This is the grounded body of a coaxial vacuum feedthrough. Z runs from the flange's sealing face toward the air; sizes in mm.

- Flange, 304L: bore 12.7, opened to 13.3 for the first 0.6. End flush at z 0, leak-tight.
- BNC plug: mouth at z 33.5. Barrel 9.60–9.70, clear for 10.52. Bore 8.10–8.15, mouth 8.31–8.46, stop shoulder 8.31–8.51 deep. Two opposite studs 1.91–2.06 across, 10.97–11.07 over both, far edge 5.18–5.28 deep.
- Kovar seal sleeve: 7.4 outside, ends at z 20, last 1.5 sealed in here.
- Ceramic: 5.0 stem to z 23.5, then 3.9 nose.
- Live cap: 7.0 across, to z 3.5; keep 1.5 clear.

Cable loads at the studs: 200 N outwards, 100 N across. Vacuum, −100 to 300 °C, no zinc. 1,000 a year.

Zinc rules out brass, so I take 304L, which welds to the flange. The shell is turned and bored from both ends. Well, sleeve seat and pilot are cut in one chucking, so the ceramic stands true to the sleeve.

The well is 11.1 mm across and 18.5 deep, which leaves 2.05 mm round the live cap. Its wall is 0.775 mm: 100 N × 29.3 mm over 81 mm³ is 36 MPa. A 13.25 × 0.6 mm lip seats in the flange and takes the outward pull.

The sleeve's foot is brazed into a 7.45 mm seat. Beyond it, the 5.2 mm pilot leaves the stem 0.1 mm a side, so the steel doesn't shrink on to the ceramic.

The studs are milled from a turned collar. Each stands in a 6.2 mm spot face, so a 2 mm end mill can pass round it. The cost is a barrel wall of only 0.49 mm there, so the 200 N pull has to be tested. Between the studs the mill leaves 9.62 mm, still inside the limits.

The part in FreeCAD (millimetres):

```python
"""Shell."""

import math

import FreeCAD as App
import Part
from FreeCAD import Vector

EDGE = 0.15
CHAMFER = 0.25
FIT_PLAY = 0.05  # where metal slips into metal, to be welded or brazed
FLANGE_BORE, SEAM_D = 12.7, 13.3
SHELL_L, BODY_L, BODY_R = 33.5, 22.5, 0.4
WELL_D, WELL_DEPTH = 11.1, 18.5
LIP_T = 0.6  # the lip seats in the flange, flush, and takes the cable's pull
WEB_BORE, PILOT_D = 6.8, 5.2
BODY_D, LIP_D = FLANGE_BORE - FIT_PLAY, SEAM_D - FIT_PLAY
BARREL_D, JACK_BORE, MOUTH_D, MOUTH_L = 9.65, 8.13, 8.4, 1
REFERENCE_DEPTH = 8.4  # the shoulder that stops the plug
STUD_D, STUD_SPAN, STUD_DEPTH = 2, 11.02, 4.23  # span and depth in the middle of the standard's limits
SPOT_D, SPOT_SPAN = 6.2, 9.1
BAND_D, BAND_DEPTH, BAND_W = 9.62, 1.4, 4.5  # the milled band between the studs
FLOOR_DEPTH = 10
SLEEVE_D = 7.4
FOOT_LAP = 1.5
FOOT_SEAT_D = SLEEVE_D + FIT_PLAY
FOOT_Z = WELL_DEPTH + FOOT_LAP
STUD_Z = SHELL_L - STUD_DEPTH


def half_section(*points):
    """Outline of a round piece, from (diameter, z) points."""
    return Part.makePolygon([Vector(d / 2, 0, z) for d, z in points])


reference_z, floor_z, band_z = SHELL_L - REFERENCE_DEPTH, SHELL_L - FLOOR_DEPTH, SHELL_L - BAND_DEPTH
lower = half_section((WELL_D, EDGE), (WELL_D + 2 * EDGE, 0), (LIP_D, 0), (LIP_D, LIP_T), (BODY_D, LIP_T),
                     (BODY_D, BODY_L - BODY_R))
r, z = BODY_D / 2 - BODY_R, BODY_L - BODY_R
bend = BODY_R * math.sqrt(0.5)
shoulder = Part.Arc(Vector(r + BODY_R, 0, z), Vector(r + bend, 0, z + bend), Vector(r, 0, z + BODY_R)).toShape()
upper = half_section((BODY_D - 2 * BODY_R, BODY_L), (BARREL_D, BODY_L),
                     (BARREL_D, band_z - BAND_W), (BAND_D, band_z - BAND_W), (BAND_D, band_z), (BARREL_D, band_z),
                     (BARREL_D, SHELL_L - CHAMFER), (BARREL_D - 2 * CHAMFER, SHELL_L),
                     (MOUTH_D, SHELL_L), (JACK_BORE, SHELL_L - MOUTH_L),
                     (JACK_BORE, reference_z), (WEB_BORE, reference_z), (WEB_BORE, floor_z), (PILOT_D, floor_z),
                     (PILOT_D, FOOT_Z), (FOOT_SEAT_D, FOOT_Z), (FOOT_SEAT_D, WELL_DEPTH), (WELL_D, WELL_DEPTH),
                     (WELL_D, EDGE))
section = Part.Face(Part.Wire(lower.Edges + [shoulder] + upper.Edges))
shell = section.revolve(Vector(0, 0, 0), Vector(0, 0, 1), 360)

# Two bayonet studs, each on a spot face
stud_h = (STUD_SPAN - SPOT_SPAN) / 2
for way in (1, -1):
    base, out = Vector(0, way * SPOT_SPAN / 2, STUD_Z), Vector(0, way, 0)
    stud = Part.makeCylinder(STUD_D / 2, stud_h, base, out)
    rim = [e for e in stud.Edges if abs(e.CenterOfMass.y) > STUD_SPAN / 2 - EDGE]
    stud = stud.makeChamfer(EDGE, rim)
    shell = shell.cut(Part.makeCylinder(SPOT_D / 2, stud_h, base, out)).fuse(stud)

result = shell.removeSplitter()
Part.show(result)
```
